A link between an earthed lever and a live contact carrier opens and closes one pole of a 660 V breaker.

- Pins: 10 mm in the lever, 16 mm in the carrier, 69.3 mm between centres.
- The lever's fork is 10.0 mm wide, and the carrier's slot 10.2 mm. Toward each other, the lever reaches 10 mm past its pin and the carrier 16 mm.
- A thin shield with a hole 12 mm wide and 21 mm high rides on the link, between 11 and 38 mm from the 10 mm pin. It must slide freely and leave little gap.
- Load: about 1.2 kN of compression while closed, and 13.7 kN for a moment at the peak of a 100 kA fault.
- The link must insulate against 8 kV impulses.
- It swings on both pins at every operation, within about 50 ms.
- 3,000 a year.

Strength and insulation in one piece point to glass-epoxy laminate. I rout the link from 9.53 mm G10 sheet. Ordinary sheet of this thickness varies by more than ±0.5 mm, so some of it would be over 10.0 mm thick and jam in the lever's fork. It must be ordered sanded to 9.53 ± 0.2 mm, which fits both slots.

The shank is 19.8 mm high, and straight for the first 45 mm, so the shield keeps the same small gap along its whole path. At the fault's peak the shank has 13.7 kN / 189 mm² = 73 MPa. The harder spot is the 10 mm pin, which presses on its hole with about 144 MPa.

Toward the carrier the link widens to 24 mm, which leaves 4 mm of material round the 16 mm pin. The holes have 0.1 mm of play. Between lever and carrier lie 43 mm of bare laminate, ample for 8 kV.

CAD program (build123d, mm):

```python
"""Push rod."""

from math import acos, atan2, cos, degrees, dist, radians, sin
from build123d import *

CAM_T = 9.53
LOWER_Z = 240
HINGE = (232, LOWER_Z)
ROD_PIN = (-24, 64)
ROD_PIN_D = 16
ROD_W = 19.8
ROD_SHANK = 45
CAM_SHAFT = (61, 213)
POLE_SHAFT = (100, 320)
LATCH_PIVOT = (48, 322)
CAM_R = 48
CAM_ROLLER_R = 10
LEVER_R = 40
MAIN_LINK = 69.5
TIE_LINK = 85
LATCH_ARM = 52
LATCH_SET = 239.5
LATCH_PLAY = 1.5
CUT = Mode.SUBTRACT


def polar(r, angle, centre=(0, 0)):
    return centre[0] + r * cos(radians(angle)), centre[1] + r * sin(radians(angle))


def heading(a, b):
    return degrees(atan2(b[1] - a[1], b[0] - a[0]))


def swung(point, angle, pivot=(0, 0)):
    """Where a point of a lever lies when the lever stands on its pivot at that angle."""
    return polar(dist(point[:2], (0, 0)), heading((0, 0), point) + angle, pivot)


def knee(a, first, b, second, side):
    """The pin between two links that hang on a and b."""
    span = dist(a, b)
    return polar(first, heading(a, b) + side * degrees(acos((first**2 + span**2 - second**2) / (2 * first * span))), a)


CLOSED_ROLLER = knee(CAM_SHAFT, CAM_R + CAM_ROLLER_R, polar(LATCH_ARM, LATCH_SET + LATCH_PLAY, LATCH_PIVOT), TIE_LINK, -1)
CLOSED_PIN = knee(POLE_SHAFT, LEVER_R, CLOSED_ROLLER, MAIN_LINK, 1)
PUSH_ROD = round(dist(CLOSED_PIN, swung(ROD_PIN, 0, HINGE)), 1)
AXES = {"X": Vector(1, 0, 0), "Y": Vector(0, 1, 0), "Z": Vector(0, 0, 1)}


def circles(d, *centres):
    with BuildSketch() as s:
        with Locations(*(centres or [(0, 0)])):
            Circle(d / 2)
    return s.sketch


def lobes(*eyes):
    """Eyes (u, v, radius), listed anticlockwise and joined by their tangents."""
    corners = []
    for a, b in zip(eyes, eyes[1:] + eyes[:1]):
        normal = heading(a, b) - degrees(acos((a[2] - b[2]) / dist(a[:2], b[:2])))
        corners += [polar(a[2], normal, a), polar(b[2], normal, b)]
    with BuildSketch() as s:
        Polygon(*corners, align=None)
        for u, v, r in eyes:
            with Locations((u, v)):
                Circle(r)
    return s.sketch


def pad(axis, start, end, sketch, mode=Mode.ADD, draft=0):
    """Extrudes a sketch of (y, z), (x, z) or (x, y) along X, Y or Z; with draft it narrows toward the end."""
    plane = {"X": Plane.YZ.offset(start), "Y": Plane.XZ.offset(-start), "Z": Plane.XY.offset(start)}[axis]
    extrude(plane * sketch, amount=abs(end - start), dir=AXES[axis] * (1 if end > start else -1), taper=draft, mode=mode)


def pierce(axis, *sketches):
    for sketch in sketches:
        pad(axis, -600, 600, sketch, CUT)


def blank(t, *sketches):
    """A flat piece across X, about its middle plane."""
    for sketch in sketches:
        pad("X", -t / 2, t / 2, sketch)


with BuildPart() as p:
    blank(CAM_T, lobes((0, 0, ROD_W / 2), (ROD_SHANK, 0, ROD_W / 2)), lobes((ROD_SHANK, 0, ROD_W / 2), (PUSH_ROD, 0, 12)))
    pierce("X", circles(10.1), circles(ROD_PIN_D + 0.1, (PUSH_ROD, 0)))

result = p.part
```
